If the supply fails, an operator charges a breaker's springs with a hand crank. The crank turns this part, which drives a bronze wheel below it. Positions are along the part's axis from the wheel's axis, positive toward the operator.

- Wheel: 28 teeth, module 1.5; centre distance 30 mm
- Clockwise cranking must drive the wheel's top away from the operator.
- The wheel needs up to 17 N m, only while the hand turns.
- Front bearing: 15 × 28 × 7, from 25.5 to 32.5, held in the housing against forward thrust. Its inner ring is 19.2 mm across.
- Rear support: a 10 mm bore in the aluminium housing, from -32 to -20
- In between, the housing is bored 22 mm, and the part goes in from the front.
- The crank has an 8 mm hexagon. Its guide ends at 41.7.
- 1,000 a year

One start gives 28:1. The centre distance leaves a pitch diameter of 2 × 30 - 42 = 18 mm. The thread is left-handed, which sends the wheel's top away from the operator when the crank turns clockwise.

The thread is 22 mm long, close to the 22.4 mm chord over which the wheel's tips reach it. Its 21 mm crest passes the 22 mm bore. On both sides the bar is turned down to 14 mm, just below the root, so the threading tool runs out freely.

At 17 N m the wheel pushes the worm forward with 17/0.021, about 810 N. An 18 mm shoulder passes this to the bearing's inner ring alone. A circlip groove in front and an E-clip groove behind keep the worm in place.

The rear end runs directly in the housing at 9.95 mm, enough for rare hand use. It runs on to -19.5, so the 14 mm step behind the thread stands 0.5 mm clear of the 22 mm bore's floor at -20. With no gap there, a worm only 0.1 mm too long rubs and keeps the front bearing from seating. The 8 mm socket is broached 10 mm deep. C45, turned and zinc-plated, suits this duty.

The model, in CadQuery:

```python
"""Worm. One start, left hand, so that the crank charges clockwise. It meshes at z = 0, on its +x side."""

from math import cos, pi, radians, tan
import cadquery as cq

RUN = 0.05
TIGHT = 0.04
WORM_MODULE = 1.5
WORM_D = 18
WORM_L, SOCKET_AF, SOCKET_L = 22, 8, 10
WORM_BOX = (-32, 36, -36, 49)
WORM_BEARING = 15, 28, 7  # 6902
WORM_FRONT, WORM_CLIP_GAP = WORM_BOX[1] - 3.5, 0.8
WORM_SHOULDER = WORM_FRONT - WORM_BEARING[2]
WORM_FLOOR_GAP = 0.5  # keeps the step behind the thread off the floor of the housing's 22 mm bore


def stepped(*steps, start=0, edge=0.3):
    """Turns steps of (diameter, length) up z, with a chamfer at both ends."""
    corners, z = [], start
    for d, length in steps:
        corners += [(d / 2, z), (d / 2, z + length)]
        z += length
    first, last = corners[0][0], corners[-1][0]
    outline = [(0, start), (first - edge, start), (first, start + edge), *corners[1:-1], (last, z - edge), (last - edge, z), (0, z)]
    return cq.Workplane("XZ").polyline(outline).close().revolve(360, (0, 0, 0), (0, 1, 0))


CLIPS = {6: (5, 11, 0.7), 8: (6, 12, 0.7), 10: (8, 16, 1), 12: (9, 18.5, 1.1)}  # DIN 6799 by shaft: groove, outside, thickness
CIRCLIPS = {15: (14.3, 1, 2.2, 3.6, 1.7, 3.3), 35: (33, 1.5, 3.9, 5.6, 2.5, 5)}  # DIN 471 by shaft: groove, thickness, back, lugs, plier holes, gap


def circlip_seat(shaft):
    return CIRCLIPS[shaft][0], CIRCLIPS[shaft][1] + 0.1


def clip_seat(shaft):
    """The step that takes an E-clip."""
    return CLIPS[shaft][0], CLIPS[shaft][2] + 0.05


def worm_blank():
    (bore, _, wide), groove, tips = WORM_BEARING, clip_seat(10), WORM_D + 2 * WORM_MODULE
    seat, ring = bore + TIGHT / 4, circlip_seat(bore)
    blank = stepped((10 - RUN, 1.5), groove, (10 - RUN, -WORM_BOX[0] - 20 + WORM_CLIP_GAP + WORM_FLOOR_GAP), (14, 9 - WORM_FLOOR_GAP), (tips, WORM_L), (14, 8), (tips, WORM_SHOULDER - 21), (bore + 3, 2),
                    (seat, wide), ring, (seat, WORM_BOX[1] + 4 - WORM_FRONT - ring[1]), start=WORM_BOX[0] - WORM_CLIP_GAP - groove[1] - 1.5)
    return blank.faces(">Z").workplane().hole(SOCKET_AF, SOCKET_L + 2)


def half(r):
    return lead / 4 + 0.06 + (r - WORM_D / 2) * tan(radians(20))


lead, root, tip = pi * WORM_MODULE, WORM_D / 2 - 1.25 * WORM_MODULE, WORM_D / 2 + WORM_MODULE
section = [(root, -half(root)), (tip + 0.3, -half(tip + 0.3)), (tip + 0.3, half(tip + 0.3)), (root, half(root))]
helix = cq.Workplane(obj=cq.Wire.makeHelix(lead, lead, WORM_D / 2, lefthand=True))
turn = cq.Workplane("XZ").polyline(section).close().sweep(helix, isFrenet=True)

worm = worm_blank()
for k in range(-3, 3):
    worm = worm.cut(turn.translate((0, 0, k * lead)))

# socket for the hand crank
socket = (
    cq.Workplane("XY", origin=(0, 0, WORM_BOX[1] + 4))
    .polygon(6, (SOCKET_AF + 0.04) / cos(radians(30)))
    .extrude(-SOCKET_L)
)
result = worm.cut(socket)
```
